- Two identical contacts meet face to face in a vacuum switch, carry 400 A, and part by 5 mm to break up to 7 kA at 7.2 kV.
- Each sits on the end of a copper stem 17.4 mm across, with a central spigot 11.9 mm across and 1.45 long.
- With the faces touching, the two stem shoulders are 10 mm apart.
- A metal shield of 40.4 mm bore surrounds the pair. Keep 5.5 mm from it, under a 60 kV impulse.
- They close with 400 N and must not weld.
- Together they may erode by 2 mm.
- High vacuum; joined to the stems at 820 °C.
- 40,000 a year.

Copper-chromium conducts well, resists welding and holds voltage after an arc. Silver-tungsten carbide would chop less current, but here breaking capacity comes first. The powder is pressed and sintered in vacuum, then turned all over. This suits a plain disc with no undercut.

At 7 kA the arc should stay diffuse, so the face is plain, without slots; a breaking test must confirm it. The disc is 28 mm across, which leaves 6.2 mm to the shield. It is 5 mm thick, half the room between the stems.

The arcing edge has a 2 mm radius and the back edge 1 mm, to keep the field down. The back has a socket 12 mm across and 1.5 deep. It centres the stem's spigot with 0.1 mm on the diameter for filler, and leaves 3.5 mm of contact metal under it. Even if one disc took all 2 mm of the wear, 1.5 mm would remain.

The part in CadQuery (millimetres):

```python
"""Contact. Stands on its arcing face."""

import cadquery as cq

CONTACT_D, CONTACT_T, CONTACT_R, CONTACT_BACK_R = 28, 5, 2, 1
SOCKET_D, SOCKET_L = 12, 1.5

contact = (
    cq.Workplane("XY")
    .circle(CONTACT_D / 2)
    .extrude(CONTACT_T)
    .faces("<Z")
    .edges()
    .fillet(CONTACT_R)
    .faces(">Z")
    .edges()
    .fillet(CONTACT_BACK_R)
    .faces(">Z")
    .workplane()
    .hole(SOCKET_D, SOCKET_L)
)

result = contact
```
